One frame of a machine fence is narrower than the rest. Its two uprights stand 740 mm apart, inner face to inner face. They are rectangular tubes, 30 mm wide in the plane of the fence and 20 mm deep. Design the crosspiece that joins them at the bottom, at mid-height and at the top.

The site will later clamp mesh or clear sheet to the frame, so nothing may stand proud of the uprights' front and back. Somebody leaning on the fence may push with 500 N at the middle of a crosspiece. The hall is indoors.

Three go into each fence, 600 a year in all. The same workshop makes longer ones for the other frames.

To stay flush I use the uprights' own section: steel tube of 30 x 20 mm with a 1.5 mm wall, laid with the 30 mm side upright. The longer crosspieces can then come from the same stock bars, and one saw setting makes each length.

The worst push is across the thin way. Supported at its ends, the rail sees 500 x 0.74 / 4 = 93 N m. The section's modulus is about 850 mm³, so the stress is about 110 MPa, under half of what S235 bears.

The piece is sawn square to 740 mm and welded between the uprights, with no holes or end plates. Mesh clamps can grip it anywhere. It is powder coated with the finished frame, since coating it first would only burn off at the welds.

The part in build123d (millimetres):

```python
"""Narrow rail, drawn standing on end: its length runs up Z from 0, with the 30 mm side along X and the 20 mm side along Y."""

from build123d import *

BAYS_ALONG = (1550, 1250, 1550, 1550)
BAYS_DOOR_SIDE = (1550, 850, 1550, 1550)
POST = 50
TUBE, TUBE_DEPTH, TUBE_WALL = 30, 20, 1.5


def outline(points):
    """A polygon; a third number rounds that corner, or chamfers it if negative."""
    with BuildSketch() as sketch:
        corners = [p[:2] for p in points]
        clockwise = sum(a[0] * b[1] - a[1] * b[0] for a, b in zip(corners, corners[1:] + corners[:1])) < 0
        Polygon(*(corners[::-1] if clockwise else corners), align=None)
        for x, y, r in (p for p in points if len(p) == 3):
            corner = sketch.vertices().sort_by_distance((x, y, 0))[0]
            fillet(corner, r) if r > 0 else chamfer(corner, -r)
    return sketch.sketch


def spun(points, plane=Plane.XY):
    """A profile (r, z) revolved about the plane's normal."""
    with BuildPart() as part:
        revolve(Plane.XZ * outline(points), Axis.Z)
    return plane.location * part.part


def cut(*tools):
    if tools:
        add(list(tools), mode=Mode.SUBTRACT)


def drill(groups):
    """Cuts holes; threads are plain at their major diameter, with the tap drill three pitches deeper."""
    tools = []
    for holes in groups:
        r, depth = holes.d / 2, holes.depth
        wall = [(0, 0), (r, 0), (r, -depth)]
        if holes.kind == "tap":
            r = (holes.d - holes.pitch) / 2
            wall += [(r, -depth), (r, -(depth := depth + 3 * holes.pitch))]
        point = 0 if holes.kind == "flat" else 0.6 * r
        tool = spun([*wall, (0, -depth - point)])
        tools += [place * tool for place in holes.places()]
    cut(*tools)


def box_tube(width, depth, wall, length, holes=()):
    with BuildPart() as part:
        with BuildSketch():
            RectangleRounded(width, depth, 2 * wall)
            RectangleRounded(width - 2 * wall, depth - 2 * wall, wall, mode=Mode.SUBTRACT)
        extrude(amount=length)
        drill(holes)
    return part.part


WIDE_BAY, HATCH_BAY, NARROW_BAY = sorted({*BAYS_ALONG, *BAYS_DOOR_SIDE}, reverse=True)
RAILS = {bay: bay - POST - 2 * TUBE for bay in (WIDE_BAY, HATCH_BAY, NARROW_BAY)}
length = RAILS[NARROW_BAY]
holes = ()

result = box_tube(TUBE, TUBE_DEPTH, TUBE_WALL, length, holes)
```
